- Takes a motor pinion's drive to the hollow input gear of a robot's waist reducer.
- Datum: z = 0 on the input gear's face, upward positive.
- Input gear: an 84 mm spigot, 3 high, and six M8 threads on a 112 circle.
- Pinion: module 2, 27 teeth, 20°, axis 155 mm away, teeth from z = −2 to 20.
- A fixed 70 mm cable tube passes through the middle.
- A ball bearing, 85 × 110 × 13, steadies the wheel at z = 24 to 37. Its outer ring sits in the turntable, whose underside is at z = 24.
- Peak torque at the pinion 36 N m; the wheel turns at up to 490 rpm, in grease.
- Quantity: 300 a year.

A 155 mm centre distance with 27 teeth of module 2 asks for 128 teeth, so the wheel is 260 mm across its tips. It is turned from 42CrMo4 and hobbed.

The tooth force is 36 / 0.027 = 1.33 kN. Over an 18 mm face that bends a tooth by about 1,330 / (18 × 2 × 0.45) = 82 MPa. The face is narrower than the pinion's, so small height errors don't shorten the contact.

An 84 mm recess centres the wheel on the input gear, and the six screw heads are sunk 8 mm to stay below the turntable. A 92 mm shoulder carries the bearing's inner ring, pressed on a journal 0.03 over size. The 74 mm bore clears the still tube by 2 mm all round.

The model, in CadQuery:

```python
"""Waist wheel."""

import math
import cadquery as cq

TIGHT = 0.03
CLEAR = {3: 3.4, 4: 4.5, 5: 5.5, 6: 6.6, 8: 9, 10: 11, 12: 13.5, 16: 17.5}
COUNTERBORE = {4: 7.6, 5: 10, 6: 11, 8: 14, 10: 17.5, 12: 20}


def polar(radius, angle):
    return radius * math.cos(math.radians(angle)), radius * math.sin(math.radians(angle))


MODULE = 2
WHEEL_TEETH = 128
BACKLASH = 0.08

TUBE = 70
TABLE_UNDER = 296
WHEEL_BEARING = (85, 110, 13)
EDGE = 0.5  # chamfers at the ends and the bore's mouths

WHEEL_Z, WHEEL_FACE, WHEEL_SPIGOT = 272, 18, 84
WHEEL_TOP = 37


def tooth_gaps(teeth, z0, z1):
    """Involute gaps at 20 degrees; a tooth stands on +x."""
    pitch, pressure = MODULE * teeth / 2, math.radians(20)
    base, root, tip = pitch * math.cos(pressure), pitch - 1.25 * MODULE, pitch + 1.1 * MODULE

    def half_gap(r):
        angle = math.acos(min(base / r, 1))
        return math.degrees((math.pi * MODULE / 2 + BACKLASH) / (2 * pitch) + math.tan(angle) - angle - math.tan(pressure) + pressure)

    flank = [polar(r, half_gap(r)) for r in (root + (tip - root) * k / 6 for k in range(7))]
    other = [(x, -y) for x, y in flank]
    gap = (
        cq.Workplane("XY", origin=(0, 0, z0))
        .spline(flank)
        .lineTo(*other[-1])
        .spline(other[-2::-1], includeCurrent=True)
        .close()
        .extrude(z1 - z0)
        .val()
    )
    return cq.Workplane("XY").polarArray(0, 180 / teeth, 360, teeth).eachpoint(lambda place: gap.moved(place))


outside, shoulder, seat = MODULE * (WHEEL_TEETH + 2) / 2, 92 / 2, (WHEEL_BEARING[0] + TIGHT) / 2
spigot, bore = WHEEL_SPIGOT / 2, (TUBE + 4) / 2
bearing_z = TABLE_UNDER - WHEEL_Z

blank = (
    cq.Workplane("XZ")
    .polyline([
        (outside - EDGE, 0),
        (outside, EDGE),
        (outside, WHEEL_FACE),
        (shoulder, WHEEL_FACE),
        (shoulder, bearing_z),
        (seat, bearing_z),
        (seat, WHEEL_TOP - EDGE),
        (seat - EDGE, WHEEL_TOP),
        (bore + EDGE, WHEEL_TOP),
        (bore, WHEEL_TOP - EDGE),
        (bore, 4),
        (spigot, 4),
        (spigot, EDGE),
        (spigot + EDGE, 0),
    ])
    .close()
    .revolve(360, (0, 0, 0), (0, 1, 0))
)

# input gear screws
wheel = (
    blank.copyWorkplane(cq.Workplane("XY", origin=(0, 0, WHEEL_FACE)))
    .polarArray(112 / 2, 0, 360, 6)
    .cboreHole(CLEAR[8], COUNTERBORE[8], 8)
)

result = wheel.cut(tooth_gaps(WHEEL_TEETH, 0, WHEEL_FACE))
```
